The fixed foot of a floor-standing welding robot carries a turret on a reducer; 1,000 are needed a year, for dusty shops. From the turning axis at floor level (x forward, z up, mm), it takes four M16 anchors on a 335 square; a reducer flange at z 40 with a 182 pilot and M10 threads, 24 deep, at radius 71 (0°, ±16.5°) and 50 (0°), repeated every 120°; a connector plate at x −312, with M6 screws at y ±30 and ±95, z 19.5 and 126.5; and, at z 136, a stop housing with M8 screws at (−298, ±62) and (−246, ±56), a 16 dowel at (−243, 0) and an M16 shoulder screw, 20 across, at (−287, 0), with its shoulder seated at z 134. A harness clip takes an M6 screw from behind at (−129, 0, 36), the earth lead an M8 screw from the front at (191, −80, 35), and two 12 mm pins at (170, ±100) locate the foot. The turret sweeps above z 166 (149 beyond radius 190, and 48 inside radius 128, where the reducer's case turns with it), a cable loop needs radius 131 to 168 down to z 24, and the drives put in 2.7 kN m of tilting and 2.2 kN m of turning torque. An arm that overruns into its shoulder buffer, which stops 660 J in 10 mm at 146 mm from the shoulder's axis, tilts the foot for an instant with 660 / 0.010 × 0.146 = 9,600 N m.

Cast iron suits a heavy, stiff foot with a hollow connector box, and sand casting forms that box with one core. The foot is 375 mm square and 22 thick. Tilting toward a corner is worst, and in work puts about 2,700 / 0.474 = 5.7 kN on one anchor. An overrun into the shoulder's buffer puts 9,600 / 0.474 = 20 kN on it for an instant, so anchors and concrete must be chosen for 20 kN each.

The reducer stands on a pedestal that spreads from 212 mm across at its seat to about 260 at the floor, just inside the cable loop. The floor there is 19 mm thick, over a 5 mm relief that leaves the foot bearing on its outer part. Reducer screws go in from below, with their heads sunk 16 mm, so they clear the plinth. The drum ends at z 163, 3 mm under the turret.

Machined faces carry 3 mm of stock. Six holes in the floor bolt the casting down for milling. A channel and drilled way lead old grease from under the reducer to a plug in the foot's side.

The part in build123d (millimetres):

```python
"""Base."""

import math
from collections import namedtuple
from functools import cache
from build123d import *

X, Y, Z = Vector(1, 0, 0), Vector(0, 1, 0), Vector(0, 0, 1)
CUT = Mode.SUBTRACT
DRAFT = 1.5
STOCK = 3  # on the machined faces of iron castings
LEAD_IN = 0.5
PITCH = {3: 0.5, 4: 0.7, 5: 0.8, 6: 1, 8: 1.25, 10: 1.5, 12: 1.75, 16: 2}
TAP_DRILL = {3: 2.5, 4: 3.3, 5: 4.2, 6: 5, 8: 6.8, 10: 8.5, 12: 10.2, 16: 14}
CLEAR = {3: 3.4, 4: 4.5, 5: 5.5, 6: 6.6, 8: 9, 10: 11, 12: 13.5}


def plane(way, level):
    """The sketch plane square to an axis: (y, z) across X, (x, z) across Y, (x, y) across Z."""
    return Plane.YZ.offset(level) if way.X else Plane.XZ.offset(-level) if way.Y else Plane.XY.offset(level)


def on(way, level, spots):
    return [plane(way, level).from_local_coords((s[0], s[1], 0)) for s in spots]


def polar(radius, angles, centre=(0, 0)):
    return [(centre[0] + radius * math.cos(math.radians(a)), centre[1] + radius * math.sin(math.radians(a))) for a in angles]


def evenly(count, first=0):
    return [first + 360 * k / count for k in range(count)]


def grid(us, vs):
    return [(u, v) for u in us for v in vs]


def corners(*points):
    """An outline, as the circles that it runs round, from its corners (u, v, radius), anticlockwise."""
    out = []
    for before, (u, v, radius), after in zip(points[-1:] + points[:-1], points, points[1:] + points[:1]):
        a, b = (Vector(before[0] - u, before[1] - v)).normalized(), (Vector(after[0] - u, after[1] - v)).normalized()
        centre = Vector(u, v) + (a + b).normalized() * (radius / math.sin(math.acos(a.dot(b)) / 2))
        out.append((centre.X, centre.Y, math.copysign(radius, b.cross(a).Z)))
    return out


def oblong(u0, u1, v0, v1, radius):
    return corners((u0, v0, radius), (u1, v0, radius), (u1, v1, radius), (u0, v1, radius))


def disc(centre, radius):
    return [(centre[0], centre[1], radius)]


def grown(outline, by):
    return [(u, v, radius + by) for u, v, radius in outline]


def tangents(outline):
    """The straight runs of an outline, from each circle to the next; a negative radius is a hollow corner."""
    runs = []
    for (u0, v0, r0), (u1, v1, r1) in zip(outline, outline[1:] + outline[:1]):
        out = math.atan2(v1 - v0, u1 - u0) - math.acos((r0 - r1) / math.hypot(u1 - u0, v1 - v0))
        runs.append((Vector(u0 + r0 * math.cos(out), v0 + r0 * math.sin(out)), Vector(u1 + r1 * math.cos(out), v1 + r1 * math.sin(out))))
    return runs


def wire(outline):
    if len(outline) == 1:
        return Wire.make_circle(outline[0][2], Plane(outline[0][:2]))
    runs, edges = tangents(outline), []
    for (a, b), (c, d) in zip(runs[-1:] + runs[:-1], runs):
        edges += [Edge.make_tangent_arc(b, b - a, c), Edge.make_line(c, d)]
    return Wire(edges)


def sketch(way, level, outline):
    return plane(way, level) * Face(wire(outline))


def prism(way, start, end, outline):
    """An outline drawn straight along an axis, between two levels."""
    return Solid.extrude(sketch(way, start, outline), way * (end - start))


def pad(way, levels, outline, widest=None, edge=0, draft=DRAFT):
    """An outline drawn along an axis with draft away from its widest level (the first, if none is given); the far end is rounded."""
    widest = levels[0] if widest is None else widest
    solid = Solid.make_loft([plane(way, h) * wire(grown(outline, -abs(h - widest) * math.tan(math.radians(draft)))) for h in levels], ruled=True)
    return solid.fillet(edge, min(solid.faces(), key=lambda f: abs(f.center().dot(way) - levels[-1])).edges()) if edge else solid


def spun(way, centre, profile):
    """A profile of (radius, level) or (radius, level, fillet) turned about an axis through centre."""
    origin, out = on(way, 0, [centre])[0], plane(way, 0).x_dir
    points = [origin + out * p[0] + way * p[1] for p in profile]
    face = Face(Wire.make_polygon(points))
    for point, p in zip(points, profile):
        if len(p) > 2:
            face = face.fillet_2d(p[2], [min(face.vertices(), key=lambda v: (Vector(v) - point).length)])
    return Solid.revolve(face, 360, Axis(origin, way))


Feature = namedtuple("Feature", "kind name way level spots size depth")


def tapped(name, way, level, spots, thread, depth):
    return Feature("tap", name, way, level, spots, thread, depth)


def drilled(name, way, level, spots, d, depth):
    return Feature("drill", name, way, level, spots, d, depth)


def reamed(name, way, level, spots, d, depth):
    return Feature("ream", name, way, level, spots, d, depth)


def spotted(name, way, level, spots, d, height):
    return Feature("spot", name, way, level, spots, d, height)


def bored(name, way, mouth, floor, centre, d):
    """A fitting bore, H7, with a lead-in at its mouth."""
    return Feature("bore", name, way, floor, [centre], d, abs(mouth - floor))


def milled(name, way, level, outline, height):
    return Feature("mill", name, way, level, outline, None, height)


def faced(name, way, level, outline, height=5):
    """An open face: nothing else stands above it."""
    return Feature("face", name, way, level, outline, None, height)


def machining(features):
    """The metal that these features take away."""
    solids = []
    for kind, _, way, level, spots, size, depth in features:
        axis, up = Vector(*map(abs, way)), sum(way)
        if kind in ("mill", "face"):
            solids.append(prism(axis, level, level + up * depth, spots))
            continue
        r = size / 2
        if kind == "tap":
            core, deep = TAP_DRILL[size] / 2, depth + 3 * PITCH[size]
            profile = [(0, 0), (r, 0), (r, -depth), (core, -depth), (core, -deep), (0, -deep - 0.6 * core)]
        elif kind == "drill":
            profile = [(0, 0), (r, 0), (r, -depth), (0, -depth - 0.6 * r)]
        elif kind == "ream":
            profile = [(0, 0), (r + LEAD_IN, 0), (r, -LEAD_IN), (r, -depth), (r - 0.1, -depth), (r - 0.1, -depth - 1), (0, -depth - 1 - 0.6 * (r - 0.1))]
        elif kind == "bore":
            profile = [(0, depth), (r + LEAD_IN, depth), (r, depth - LEAD_IN), (r, 0), (0, 0)]
        else:
            profile = [(0, depth), (r, depth), (r, 0), (0, 0)]
        solids += [spun(axis, spot, [(a, level + up * h) for a, h in profile]) for spot in spots]
    return solids


def blend(casting, radius, solid):
    """Adds a solid to the casting that is being built, with a fillet where the two meet."""
    add(solid)
    fillet(casting.edges(Select.NEW), radius)


Cycloid = namedtuple("Cycloid", "output neck body rim rim_from rim_to length circle rim_screw spots screw")  # the output is the pilot in this base; the body fits the turret, whose screws' heads stand beside the neck
CLUSTERS = [spot for a in evenly(3) for spot in polar(71, (a - 16.5, a, a + 16.5)) + polar(50, [a])]
BIG = Cycloid(182, 204, 208, 244, 44, 64, 92, 226, 12, CLUSTERS, 10)
OUTPUT_PILOT = 5
FOOT, FOOT_H, ANCHOR, ANCHOR_HOLE = 375, 22, 335, 18  # for four M16 anchors
BASE_PARTING = 10
DRUM_R, DRUM_WALL, DRUM_TOP, BASE_FLOOR = 188, 12, 163, 24
CONE_R = 128  # the reducer's pedestal spreads into the floor, which carries the whole tilting moment
S_OUTPUT_Z = 40  # the reducer's output flange stands still on the base
BOX_BACK, BOX_HALF, BOX_TOP, BOX_WALL = -312, 106, 136, 10
BOX_MOUTH = (-87, 87, 27, 119)
PLATE_SCREWS = grid((-95, -30, 30, 95), (19.5, 126.5))
STOP_SCREWS = grid([-298], (-62, 62)) + grid([-246], (-56, 56))
DOG_PIVOT, STOP_DOWEL, STOP_DOWEL_SIZE, STOP_DOWEL_DEPTH = (-287, 0), (-243, 0), (16, 26), 16
DOG_PIN = (20, 16, 22)
DOG_PIN_Z = BOX_TOP - 2
BASE_CLIP_X = -129
BASE_CLIP_Z = 36
DRAIN, DRAIN_Y, DRAIN_Z = (0, 80), 186, 14.5  # old grease leaves the S reducer from under its middle
ANCHORS = grid((-ANCHOR / 2, ANCHOR / 2), (-ANCHOR / 2, ANCHOR / 2))
RELIEF_R, RELIEF_Z, FIXTURE_HOLES = 160, 5, polar(148, evenly(6))
EARTH, EARTH_X = (-80, 35), 191
FOOT_PINS = [(170, -100), (170, 100)]


def foot_outline():
    h, side = FOOT / 2, [(FOOT / 2, 70, 6), (FOOT / 2, FOOT / 2, 14), (70, FOOT / 2, 6), (58, FOOT / 2 - 12, 6), (-58, FOOT / 2 - 12, 6)]
    return corners(*[(*polar(math.hypot(u, v), [math.degrees(math.atan2(v, u)) + turn])[0], r) for turn in evenly(4) for u, v, r in side])


def base_rooms():
    """What the core of the connector box leaves hollow."""
    return [prism(X, BOX_BACK + 14, -205, oblong(BOX_WALL + 2 - BOX_HALF, BOX_HALF - BOX_WALL - 2, BASE_PARTING + BOX_WALL, BOX_MOUTH[3], 10)),
            prism(X, BOX_BACK - 10, -140, oblong(*BOX_MOUTH, 6))]


@cache
def base_casting():
    inner, top, seat = DRUM_R - DRUM_WALL - 4, DRUM_TOP + STOCK, S_OUTPUT_Z + OUTPUT_PILOT + STOCK
    with BuildPart() as base:
        add(pad(Z, [-STOCK, BASE_PARTING, FOOT_H], foot_outline(), BASE_PARTING, 3))
        blend(base, 6, spun(Z, (0, 0), [(0, -STOCK), (DRUM_R - 0.4, -STOCK), (DRUM_R, BASE_PARTING), (DRUM_R - 3.5, top), (0, top)]))
        add(pad(Z, [BASE_PARTING, BOX_TOP + STOCK], oblong(BOX_BACK - 2 * STOCK, -120, -BOX_HALF - 1, BOX_HALF + 1, 8)))
        add(spun(Z, (0, 0), [(0, top + 1), (0, S_OUTPUT_Z + STOCK), (86, S_OUTPUT_Z + STOCK), (87, seat), (103, seat), (CONE_R, BASE_FLOOR, 8), (inner - 3, BASE_FLOOR, 5), (inner + 1, top + 1)]), mode=CUT)
        add(pad(Z, [BASE_PARTING, EARTH[1] + 12], oblong(158, EARTH_X + STOCK, EARTH[0] - 13, EARTH[0] + 13, 6), edge=4))
        add(prism(Z, BASE_FLOOR - 1, BASE_CLIP_Z + 10, oblong(BASE_CLIP_X, -100, -11, 11, 2)))
        add(pad(Z, [-STOCK - 1, RELIEF_Z], disc((0, 0), RELIEF_R), edge=4, draft=10), mode=CUT)
        add(base_rooms(), mode=CUT)
        add(pad(Z, [BOX_MOUTH[3] + 1, DOG_PIN_Z - DOG_PIN[2] - 4], [(*DOG_PIVOT, 16), (*STOP_DOWEL, 16)], edge=3))
        split(bisect_by=Plane.YZ.offset(BOX_BACK - STOCK))
    return base.part


BASE_FEATURES = [
    drilled("fixture holes", Z, BASE_FLOOR, FIXTURE_HOLES, 8, BASE_FLOOR - RELIEF_Z + 1),
    faced("foot", -Z, 0, oblong(-200, 200, -200, 200, 10)),
    spotted("heads of the reducer screws", -Z, 16, [(u, v) for u, v in BIG.spots], 18, 16),
    drilled("reducer screws", -Z, 16, BIG.spots, CLEAR[10], 32),
    drilled("anchor holes", -Z, 0, ANCHORS, ANCHOR_HOLE, FOOT_H + 2),
    reamed("pins that locate the foot", -Z, 0, FOOT_PINS, 12, 12),
    faced("rim", Z, DRUM_TOP, disc((0, 0), DRUM_R + 5)),
    milled("seat of the stop housing", Z, BOX_TOP, oblong(BOX_BACK - 20, -215, -BOX_HALF - 15, BOX_HALF + 15, 10), 6),
    spotted("reducer boss", Z, S_OUTPUT_Z + OUTPUT_PILOT, [(0, 0)], 212, 6),
    bored("reducer pilot", Z, S_OUTPUT_Z + OUTPUT_PILOT, S_OUTPUT_Z, (0, 0), BIG.output),
    milled("grease channel from the reducer's bore", Z, S_OUTPUT_Z - 3, [(0, 0, 7), (*DRAIN, 7)], 3),
    drilled("grease drain, down", Z, S_OUTPUT_Z - 3, [DRAIN], 6, S_OUTPUT_Z - 3 - DRAIN_Z),
    milled("seat of the drain plug", -Z, DRAIN_Z + 11, oblong(-36, 36, DRAIN_Y, DRAIN_Y + 19, 9), 32),
    tapped("grease drain", Y, DRAIN_Y, [(DRAIN[0], DRAIN_Z)], 12, 15),
    drilled("grease drain, out", Y, DRAIN_Y, [(DRAIN[0], DRAIN_Z)], TAP_DRILL[12], DRAIN_Y - DRAIN[1] + 4),
    tapped("stop housing", Z, BOX_TOP, STOP_SCREWS, 8, 20),
    spotted("shoulder of the dog's pin", Z, DOG_PIN_Z, [DOG_PIVOT], DOG_PIN[0] + 0.5, BOX_TOP - DOG_PIN_Z),
    tapped("dog's pin", Z, DOG_PIN_Z, [DOG_PIVOT], DOG_PIN[1], DOG_PIN[2] + 8),
    reamed("stop housing's dowel", Z, BOX_TOP, [STOP_DOWEL], STOP_DOWEL_SIZE[0] - 0.03, STOP_DOWEL_DEPTH),
    tapped("harness clip", -X, BASE_CLIP_X, [(0, BASE_CLIP_Z)], 6, 13),
    milled("earth lug", -Z, EARTH[1] + 13, oblong(EARTH_X, EARTH_X + 19, EARTH[0] - 25, EARTH[0] + 25, 9), 50),
    tapped("earth lug", X, EARTH_X, [EARTH], 8, 14),
    *[milled("connector face", way, BOX_TOP / 2 + 5 - way.Z, oblong(BOX_BACK - 19, BOX_BACK, -BOX_HALF - 12, BOX_HALF + 12, 9), 70) for way in (Z, -Z)],
    tapped("connector plate", -X, BOX_BACK, PLATE_SCREWS, 6, 11),
]
blank = base_casting()
features = BASE_FEATURES
askew = ()

with BuildPart() as piece:
    add(blank)
    for feature in features:
        add(machining([feature]), mode=CUT)
    for place, hole in askew:
        add([place * solid for solid in machining([hole])], mode=CUT)

result = piece.part
```
